- Fixed back plate of a small vertical ball screw lift.
- Datum: on the front face, midway between the two pins behind, x upward, y across.
- In front: two guide rails, 15 wide and 160 long, at y = ±40, with M4 screws at x = -60, 0, 60. A stop block on M5 screws at x = -64.5, y = ±12.
- Motor block, standing on the face from x = 70: M4 threads 9 deep at x = 80 and 110, y = ±17, reached only from behind. Its lip hangs over the plate's upper end from x = 119.
- Behind: a flat seat with M6 threads at x = ±58, y = ±55, and two 4 mm pins at x = ±58, y = 0, standing 5 mm proud.
- Thrust 400 N, peak 1200 N, 15 mm in front of the face.
- Wanted: 24 a year, exchangeable without new alignment.

The lift is built on the bench and then goes onto its seat as a unit, so this plate has work on both faces. It is milled from 6061 aluminium in two set-ups, 208 x 130 x 15 mm. That covers the rails at the foot and stops 1 mm short of the motor block's lip.

From the front come the tapped holes for rails and stop block, and four M6 holes with counterbores 7 mm deep, just outside the rails. An M6 x 20 screw then reaches 12 mm into the seat.

The motor block hides its own screws, so those four M4 holes are counterbored from behind. At peak thrust each takes 300 N sideways, and the 15 mm lever adds roughly 230 N of pull to each screw of the farther pair.

A blind hole of 4.02 mm at x = 58 and a slot at x = -58 slip over the seat's pins. The lift comes off for service and goes back to the same place, and a new one fits the same pins. The slot lies along x, 4.02 mm wide and 4.5 mm long. With a second round hole a new lift might not go on: pins of 4 m6 leave 0.008 to 0.016 mm of play, and the 116 mm between the pins and between the holes, each milled to ±0.01 mm, can differ by 0.02 mm.

The part in CadQuery (millimetres):

```python
"""Lift plate."""

import cadquery as cq

CLEAR = {2: 2.4, 2.5: 2.9, 3: 3.4, 4: 4.5, 5: 5.5, 6: 6.6, 8: 9, 16: 20}
COUNTERBORE, SINK = {3: 6.5, 4: 8, 5: 10, 6: 11, 8: 15}, {4: 5, 5: 5.5, 6: 7, 8: 10}

SEAT_Z = 1089
TIP_Z = 1105
RAIL_PITCH = 60
STOP_BLOCK = (15, 40, 42)
STOP_SCREW_Y = (-12, 12)
DOWEL_SLIP = 4.02
DOWEL_SLOT = 4.5
DOWEL_DEPTH = 7
LIFT_T = 15
LIFT_SLIDE = (80, 116)
LIFT_DROP = TIP_Z - SEAT_Z - 1
LIFT_AXIS = {"kind": "Lift", "stroke": 20, "gauge": 80, "holes": 3}
LIFT_STOP_X, LIFT_PLATE_FOOT, LIFT_W = LIFT_SLIDE[0] / 2 + LIFT_DROP + 2 + STOP_BLOCK[0] / 2, -90, 130
MOTOR_BLOCK_X, MOTOR_BLOCK_SCREWS = (70, 130), [(x, y) for x in (80, 110) for y in (-17, 17)]
LIFT_SCREWS = [(x, y) for x in (-58, 58) for y in (-55, 55)]
LIFT_DOWELS = [(-58, 0), (58, 0)]


def blind_hole(d, depth):
    """A hole that ends in a drill's point."""
    return (
        cq.Workplane("XZ")
        .polyline([(0, 0), (d / 2, 0), (d / 2, depth), (0, depth + 0.3 * d)])
        .close()
        .revolve(360, (0, 0, 0), (0, 1, 0))
    )


plate = (
    cq.Workplane("XY", origin=(LIFT_PLATE_FOOT, 0, -LIFT_T))
    .box(MOTOR_BLOCK_X[1] - 12 - LIFT_PLATE_FOOT, LIFT_W, LIFT_T, centered=(False, True, False))
    .edges("|Z")
    .fillet(4)
)

plate = (
    plate.faces(">Z")
    .workplane(origin=(0, 0, 0))
    .rarray(RAIL_PITCH, LIFT_AXIS["gauge"], LIFT_AXIS["holes"], 2)
    .hole(4)
)
plate = (
    plate.faces(">Z")
    .workplane(origin=(0, 0, 0))
    .pushPoints([(-LIFT_STOP_X, y) for y in STOP_SCREW_Y])
    .hole(5)
)
plate = (
    plate.faces(">Z")
    .workplane(origin=(0, 0, 0))
    .pushPoints(LIFT_SCREWS)
    .cboreHole(CLEAR[6], COUNTERBORE[6], SINK[6])
)
plate = (
    plate.faces("<Z")
    .workplane(origin=(0, 0, 0))
    .pushPoints(MOTOR_BLOCK_SCREWS)
    .cboreHole(CLEAR[4], COUNTERBORE[4], SINK[4])
)

# The lower pin has a slot along x, which takes up errors in the pins' pitch.
slot_at, hole_at = LIFT_DOWELS
plate = (
    plate.faces("<Z")
    .workplane(origin=(0, 0, 0))
    .pushPoints([slot_at])
    .slot2D(DOWEL_SLOT, DOWEL_SLIP)
    .cutBlind(-DOWEL_DEPTH)
)
plate = plate.cut(blind_hole(DOWEL_SLIP, DOWEL_DEPTH).translate((*hole_at, -LIFT_T)))

result = plate
```
